To keep a laboratory water bath at one temperature, a pump rated at 8 L/min returns its water through the tank's floor. This fitting takes the water from the hose and sends it level across the floor, towards the left wall 152 mm away.

Heights are from the floor's inside face.
- Floor: stainless steel 304, 1 mm thick, with a 10.1 mm hole.
- Above: a moving rack of glass vessels comes down to 32 mm. No stream may be aimed up at it.
- Below: silicone hose, 9 mm bore and 13 mm outside, which arrives vertically and starts to bend at −50 mm. It is held by a spring clamp 8 mm wide.

The bath holds 10 L at up to 80 °C and is wiped with 70% ethanol. The fitting stays in the tank for good, and its joint with the floor must not leak. We make 300 baths a year, with one in each.

The stream has to turn from vertical to level in less than 32 mm of height. I use a closed tube with a hole in its side, turned from stainless steel 304 so that it can be welded into the floor.

The tube is 10 mm across and stands 18 mm above the floor, 14 mm below the rack. Its 7.5 mm bore stops at 14 mm, and the 4 mm of solid metal above keep the water from shooting up at the vessels.

The mouth is a 6.5 mm hole centred 10 mm up, on the left. Its 33 mm² is less than the bore's 44 mm², so the water speeds up as it leaves: at 8 L/min, 133,000 / 33.2 = 4,000 mm/s, or 4 m/s. At that rate the pump turns over the 10 L in 75 seconds.

Below the floor's inside face, 24 mm of tube end in a 10.8 mm barb that stretches the 9 mm hose by a fifth. The clamp sits on the plain 10 mm behind it.

The part in build123d (millimetres):

```python
"""Jet."""

from build123d import *

PLATE = 3
JET_H = 10
JET_BORED = 14
JET_TOP = 18
JET_MOUTH = 6.5
STUB_D = 10
STUB_L = 24
STUB_BORE = 7.5
HOSE_BORE = 9
BARB_D, BARB_TIP, BARB_CONE, BARB_L = 1.2 * HOSE_BORE, 9.2, 5, 6
ON_END = (Align.CENTER, Align.CENTER, Align.MIN)


def bore(plane, points, d, depth=PLATE):
    """Cuts round holes to that depth on both sides of the plane."""
    with Locations(plane), Locations(*points):
        Cylinder(d / 2, 2 * depth, mode=Mode.SUBTRACT)


def turned(*profile):
    """Adds a solid of revolution about z from its radii and heights."""
    with BuildSketch(Plane.XZ) as half:
        Polygon(*profile, align=None)
    revolve(half.sketch, Axis.Z)


def make_stub(top=0, bored_to=0):
    """A barbed hose tail that hangs from z = 0."""
    r, crest, inside, tip = STUB_D / 2, BARB_D / 2, STUB_BORE / 2, -STUB_L
    with BuildPart() as stub:
        turned((0, tip), (BARB_TIP / 2, tip), (crest, tip + BARB_CONE), (crest, tip + BARB_L), (r, tip + BARB_L), (r, top), (0, top))
        with Locations((0, 0, tip)):
            Cylinder(inside, STUB_L + bored_to, align=ON_END, mode=Mode.SUBTRACT)
    return stub.part


with BuildPart() as jet:  # blows across the tank's floor
    add(make_stub(JET_TOP, JET_BORED))
    bore(Plane.YZ.offset(-STUB_D / 2), [(0, JET_H)], JET_MOUTH, STUB_D / 2)

result = jet.part
```
